The top of a small tracked robot's hull carries its electronics and up to 1.4 kg of load, and the hull's front must be closed too. Sizes in mm: x from the centre plane, y rearward from the sprocket axis, z from the floor.

- Rests on two walls at z 82, outer faces 101 apart; M3 screws at x ±43, y -10.5, 38, 133.5, 182.5.
- Ahead of y -17 the walls run on as wings, 97 apart inside, pointed near y -41.
- Belly plate starts at y -3.5, z 30 to 32; the walls take M3 screws from below at x ±43, y -10.5.
- Tail cover: M3 at x ±12, y 185.
- Computer: M2.5 at x -38 and 20, y 94 and 143. Small board: M2 at (-16, 64) and (16, 80).
- Canopy feet: M3 at x ±30, y -16 and 170.
- Leads rise near y 52 and y 157. Rubber keeps them off the cut edges: stick-on edge trim round the rear end of the front opening, and at y 157 a grommet made for a 36 x 10 hole in 2 mm sheet.
- Users add M2.5 modules.
- 2,000 a year, dry rooms.

One sheet does both jobs. 2 mm 5052 is laser-cut and folded three times, so the nose needs no joint of its own. From the brow it slopes down and forward at 65° to a crease, then back at 62° to a chin that runs under the walls to y -4, and two screws hold it. The nose is 96.4 wide, 0.3 clear of each wing.

The load gives 14 x 86 / 4 = 300 N mm across the walls. Between the front opening and the long slot, 44 mm of solid sheet carries it at 10 MPa, so no ribs are needed.

The battery leads rise through the 16 x 36 front opening, the others through one of 36 x 10 behind the computer. The canopy's feet get 4.2 holes for clinch nuts and the computer 2.5 holes for clinch studs. M2 has a fine enough pitch, 0.4, to be tapped straight into the sheet. Twenty 2.7 holes are left for modules. The sheet is anodised after folding.

The model, in FreeCAD:

```python
"""Deck."""

import math
import FreeCAD as App
import Part
from FreeCAD import Vector

SIDES = (1, -1)


def both_sides(*points):
    return [(side * x, *rest) for x, *rest in points for side in SIDES]


PLATE = 2
M25_CLEAR = 2.7
M3_CLEAR = 3.4
CLINCH_HOLE = 4.2
STUD_HOLE = 2.5
HULL_X, DECK_Z, BELLY_Z = 50.5, 84, 32
WALL_X = HULL_X - PLATE
HULL_SCREW_X = 43
HULL_FRONT = -17
WING_TIP = (-42, 66.5)
DECK_X, NOSE_X, DECK_REAR, DECK_CORNER = 50, WALL_X - 0.3, 195, 4
BROW_Y, CREASE_Z, UPPER_SLOPE, LOWER_SLOPE, CHIN_END = -22.5, 55.5, 65, 62, -4
BROW = (BROW_Y, DECK_Z - PLATE / 2)
CREASE = (BROW_Y - (BROW[1] - CREASE_Z) / math.tan(math.radians(UPPER_SLOPE)), CREASE_Z)
CHIN_Z = BELLY_Z - PLATE / 2
CHIN = (CREASE[0] + (CREASE_Z - CHIN_Z) / math.tan(math.radians(LOWER_SLOPE)), CHIN_Z)
DECK_LINE = [(CHIN_END, CHIN_Z), CHIN, CREASE, BROW, (DECK_REAR, BROW[1])]
NOTCH = [(33, -1), (DECK_X, -1), (DECK_X, 3.8), (36, 3.8), (33, 1.6)]
NOSE_ARROW = [(0, 4.6), (4.2, 9.4), (-4.2, 9.4)]
DECK_SCREWS = both_sides(*[(HULL_SCREW_X, y) for y in (-10.5, 38, 133.5, 182.5)])
FRONT_OPENING, FRONT_CORNER, FRONT_OPENING_Y = (16, 36), 1, 39
LONG_SLOT, LONG_SLOT_Y = (70, 15), 108.5
LEAD_OPENING, LEAD_CORNER, LEAD_OPENING_Y = (36, 10), 4, 157.5
TIE_SLOTS, TIE_SLOT = both_sides((6.5, 0)), (20, 2)
DECK_SPARES = both_sides((22, -14), (14, -14), (38.5, 4.5), (25, 22.5), (25, 40), (22, 50), (38, 77), (37.5, 123), (21, 126), (38.5, 158))
NOSE_SCREWS = both_sides((HULL_SCREW_X, -10.5))
TAIL_TOP_SCREWS = both_sides((12, 185))
CANOPY_SCREW_X = 30
FRONT_FEET, REAR_FEET = (both_sides((CANOPY_SCREW_X, y)) for y in (-16, 170))
STACK_AT = (1, 118.5)
STACK_HOLES = [(x, y) for x in (-39, 19) for y in (-24.5, 24.5)]
STACK_POSTS = [(STACK_AT[0] + x, STACK_AT[1] + y) for x, y in STACK_HOLES]
HUB_AT = (0, 72)
HUB_HOLES = [(-16, -8), (16, 8)]
HUB_POSTS = [(HUB_AT[0] + x, HUB_AT[1] + y) for x, y in HUB_HOLES]


def bent_strip(line, thickness, half_width):
    """A strip bent along its middle line, which turns right at every bend."""
    points = [complex(*p) for p in line]
    ways = [(b - a) / abs(b - a) for a, b in zip(points, points[1:])]
    turns = list(zip(ways[:1] + ways, ways + ways[-1:]))
    mitres = [0.5j * thickness * (a + b) / (1 + (b / a).real) for a, b in turns]
    left, right = ([Vector(0, (p + side * m).real, (p + side * m).imag) for p, m in zip(points, mitres)] for side in SIDES)
    outline = Part.makePolygon(right + left[::-1] + right[:1])
    outline.translate(Vector(-half_width, 0, 0))
    strip = Part.Face(outline).extrude(Vector(2 * half_width, 0, 0))
    for corners, radius in ((right[1:-1], thickness), (left[1:-1], 2 * thickness)):
        bends = [e for e in strip.Edges if any(e.CenterOfMass.distanceToPoint(c) < 0.01 for c in corners)]
        strip = strip.makeFillet(radius, bends)
    return strip


def facet(start, end):
    """The middle plane of a bent strip's flat; its y runs from start toward end."""
    slope = math.degrees(math.atan2(end[1] - start[1], end[0] - start[0]))
    return App.Placement(Vector(0, *start), App.Rotation(Vector(1, 0, 0), slope))


def mirrored(outline, side):
    return [(side * x, y) for x, y in outline][::side]


def prism(outline, z, height):
    points = [Vector(x, y, z) for x, y in outline]
    return Part.Face(Part.makePolygon(points + points[:1])).extrude(Vector(0, 0, height))


def rounded_box(length, width, radius):
    box = Part.makeBox(length, width, PLATE, Vector(-length / 2, -width / 2, 0))
    return box.makeFillet(radius, [e for e in box.Edges if e.BoundBox.ZLength > PLATE / 2])


def slot(length, width):
    x, r = (length - width) / 2, width / 2
    outline = Part.Wire([
        Part.LineSegment(Vector(-x, -r, 0), Vector(x, -r, 0)).toShape(),
        Part.Arc(Vector(x, -r, 0), Vector(x + r, 0, 0), Vector(x, r, 0)).toShape(),
        Part.LineSegment(Vector(x, r, 0), Vector(-x, r, 0)).toShape(),
        Part.Arc(Vector(-x, r, 0), Vector(-x - r, 0, 0), Vector(-x, -r, 0)).toShape(),
    ])
    return Part.Face(outline).extrude(Vector(0, 0, PLATE))


deck = bent_strip(DECK_LINE, PLATE, DECK_X)
half = [(NOSE_X, WING_TIP[0]), (NOSE_X, HULL_FRONT), (DECK_X, HULL_FRONT + DECK_CORNER), (DECK_X, DECK_REAR - DECK_CORNER), (DECK_X - DECK_CORNER, DECK_REAR)]
deck = deck.common(prism(half + mirrored(half, -1), 0, DECK_Z + PLATE))

belly = BELLY_Z - PLATE
cuts = [Part.makeCylinder(M3_CLEAR / 2, PLATE, Vector(x, y, belly)) for x, y in NOSE_SCREWS]
width, length = 2 * (DECK_X - NOSE_X), 2 * (CHIN_END - HULL_FRONT)
for side in SIDES:
    cuts.append(Part.makeBox(width, length, PLATE, Vector(side * DECK_X - width / 2, HULL_FRONT, belly)))
deck = deck.cut(cuts)

# Notches at both ends of the crease, and the arrow above it
for end in (BROW, CHIN):
    for side in SIDES:
        notch = prism(mirrored(NOTCH, side), -PLATE, 2 * PLATE)
        deck = deck.cut(notch.transformed(facet(CREASE, end).toMatrix()))
arrow = prism(NOSE_ARROW, -PLATE, 2 * PLATE)
deck = deck.cut(arrow.transformed(facet(CREASE, BROW).toMatrix()))

underside = DECK_Z - PLATE
cuts = [
    rounded_box(*FRONT_OPENING, FRONT_CORNER).translated(Vector(0, FRONT_OPENING_Y, underside)),
    slot(*LONG_SLOT).translated(Vector(0, LONG_SLOT_Y, underside)),
    rounded_box(*LEAD_OPENING, LEAD_CORNER).translated(Vector(0, LEAD_OPENING_Y, underside)),
]
for x, y in TIE_SLOTS:
    tie_slot = slot(*TIE_SLOT)
    tie_slot.rotate(Vector(0, 0, 0), Vector(0, 0, 1), 90)
    cuts.append(tie_slot.translated(Vector(x, y, underside)))
for places, d in ((DECK_SCREWS + TAIL_TOP_SCREWS, M3_CLEAR), (FRONT_FEET + REAR_FEET, CLINCH_HOLE), (DECK_SPARES, M25_CLEAR), (STACK_POSTS, STUD_HOLE), (HUB_POSTS, 2)):
    for x, y in places:
        cuts.append(Part.makeCylinder(d / 2, PLATE, Vector(x, y, underside)))
deck = deck.cut(cuts)

result = deck.removeSplitter()
Part.show(result)
```
